Four of these fittings hold a wire basket on its drawer slides, and let it be lifted off by hand for washing. Take the axis of the basket's 4.5 mm side wire as datum, running along y, with x toward the slide. The slide's face is 1 mm steel at x = 4.5 mm, with a slot 9.2 long and 3.2 high centred at z = 0.5, and 2.5 mm of room behind it. Two 2.8 mm cross wires lie on the side wire at y = ±10, end at x = 1.5, and push the fitting along with the slide. The side wire may sit 0.75 mm off to either side. Each fitting carries 35 N down and must hold against 9 N of lift, in damp air; screw heads pass below at z = -18.9. Yearly need: 240,000.

A snap that is opened by hand again and again, in the damp, suits moulded acetal. The wire rests on a seat between a 1.5 mm leg, flat against the slide, and a 2 mm springy jaw. The room between them is 6 mm, which gives the 0.75 mm of float each way. The mouth is 3.7 mm, so the jaw bends by 0.8 mm over a free length of 11.4 mm: a strain of 3 x 2 x 0.8/(2 x 11.4²) = 1.8 percent. That is for a centred wire. Where a narrow basket holds the wire 0.75 mm off toward the jaw, the jaw bends by up to 0.8 + 0.75 = 1.55 mm: 3 x 2 x 1.55/(2 x 11.4²) = 3.6 percent, which is close to the 4 percent or so that acetal bears again and again.

The body is 16 mm wide and leaves 0.6 mm to each cross wire; 1.5 mm chamfers lead the jaw in between them. As these wires push on the jaw, the floor under it is 4 mm thick.

A 9 x 3 mm stud goes through the slot and is heat staked to a head 2 mm high, inside the 2.5 mm of room. The mould parts across the middle of the width, with 0.6° of draft, and a pocket under the seat keeps the walls round it at 2 mm.

The model, in FreeCAD:

```python
"""Rail hook. The frame wire lies on a cored seat beside the leg at +x, and a springy jaw snaps over it."""

import math

import FreeCAD as App
import Part
from FreeCAD import Vector

WIRE = 4.5  # the frame wire, which is the basket's side wire
FRAME_Z = 23.5
DRAFT = 0.6
HOOK_W = 16
HOOK_TOP = 6
HOOK_LEAD = 1.5
LEG_T, HOOK_T, HOOK_R, HOOK_BOTTOM, JAW_GAP = 1.5, 2, 0.5, -13, 1.5
JAW_ROOT = 4  # the floor under the jaw takes the basket's blow at the end stops
FLOAT = 0.75  # each way, so that errors of 1.5 in the width of basket and base don't load the balls
BARB, BARB_Z, BARB_LAND = 0.8, 2.4, 0.5
STUD_W, STUD_H, STUD_L = 9, 3, 4.5  # stands so far through the drawer rail, until it is heat staked
STAKE_RIM, STAKE_H = 1.25, 2
HOOK_BACK = WIRE / 2 + FLOAT + LEG_T
RAIL_T = 1  # the hooks can turn on the frame wire, so the rails bear its twist as well as its weight
SLIDE_Z = 24
staked = True


def rounded(points):
    """A closed profile with its lower corners, which are all square, rounded."""
    points = [Vector(x, y, 0) for x, y in points]
    corners = []
    for i, p in enumerate(points):
        if p.y < 0:
            u = (points[i - 1] - p).normalize() * HOOK_R
            v = (points[(i + 1) % len(points)] - p).normalize() * HOOK_R
            corners.append((p + u, p + (u + v) * (1 - math.sqrt(0.5)), p + v))
        else:
            corners.append((p, p, p))
    edges = []
    for i, (a, middle, b) in enumerate(corners):
        edges.append(Part.LineSegment(corners[i - 1][2], a).toShape())
        if a != b:
            edges.append(Part.Arc(a, middle, b).toShape())
    return Part.Wire(edges)


def drafted(points, grow):
    """A profile with its lower corners rounded, drawn out both ways from the middle and offset by grow at the ends."""
    wire = rounded(points)
    end = wire.makeOffset2D(grow, join=2).Wires[0]
    halves = [Part.makeLoft([wire, end.translated(Vector(0, 0, z))], True) for z in (HOOK_W / 2, -HOOK_W / 2)]
    return halves[0].fuse(halves[1])


def slot(x, width, height, length):
    """A bar with round ends, drawn out from x at the height of the slide."""
    y, z = (width - height) / 2, SLIDE_Z - FRAME_Z
    a, b = Vector(x, -y, z - height / 2), Vector(x, y, z - height / 2)
    c, d = Vector(x, y, z + height / 2), Vector(x, -y, z + height / 2)
    wire = Part.Wire([
        Part.LineSegment(a, b).toShape(),
        Part.Arc(b, Vector(x, width / 2, z), c).toShape(),
        Part.LineSegment(c, d).toShape(),
        Part.Arc(d, Vector(x, -width / 2, z), a).toShape(),
    ])
    return Part.Face(wire).extrude(Vector(length, 0, 0))


r, room = WIRE / 2, WIRE / 2 + FLOAT
floor = HOOK_BOTTOM + JAW_ROOT
section = [(HOOK_BACK, HOOK_BOTTOM), (HOOK_BACK, HOOK_TOP), (room, HOOK_TOP),  # leg
           (r, BARB_Z + BARB_LAND), (r, BARB_Z), (room, BARB_Z),  # its ledge
           (room, -r), (JAW_GAP - room, -r), (JAW_GAP - room, floor), (-room, floor),  # seat
           (-room, BARB_Z), (BARB - r, BARB_Z), (BARB - r, BARB_Z + BARB_LAND),  # barb
           (-room, HOOK_TOP), (-room - HOOK_T, HOOK_TOP), (-room - HOOK_T, HOOK_BOTTOM)]  # jaw
core = [(JAW_GAP - room + HOOK_T, HOOK_BOTTOM + HOOK_T), (HOOK_BACK - HOOK_T, HOOK_BOTTOM + HOOK_T),
        (HOOK_BACK - HOOK_T, -r - HOOK_T), (JAW_GAP - room + HOOK_T, -r - HOOK_T)]
inset = HOOK_W / 2 * math.tan(math.radians(DRAFT))
hook = drafted(section, -inset).cut(drafted(core, inset)).rotated(Vector(0, 0, 0), Vector(1, 0, 0), 90)

for y in (-HOOK_W / 2, HOOK_W / 2):
    diamond = Part.makePolygon([
        Vector(0, y + HOOK_LEAD, HOOK_TOP),
        Vector(0, y, HOOK_TOP + HOOK_LEAD),
        Vector(0, y - HOOK_LEAD, HOOK_TOP),
        Vector(0, y, HOOK_TOP - HOOK_LEAD),
        Vector(0, y + HOOK_LEAD, HOOK_TOP),
    ])
    lead = Part.Face(diamond).extrude(Vector(-room - HOOK_T, 0, 0))
    hook = hook.cut(lead)  # leads the jaw in between the floor wires

stud = slot(HOOK_BACK - LEG_T / 2, STUD_W, STUD_H, LEG_T / 2 + RAIL_T + (0 if staked else STUD_L))
hook = hook.fuse(stud)
if staked:
    stake = slot(HOOK_BACK + RAIL_T, STUD_W + 2 * STAKE_RIM, STUD_H + 2 * STAKE_RIM, STAKE_H)
    hook = hook.fuse(stake)

result = hook
Part.show(result)
```
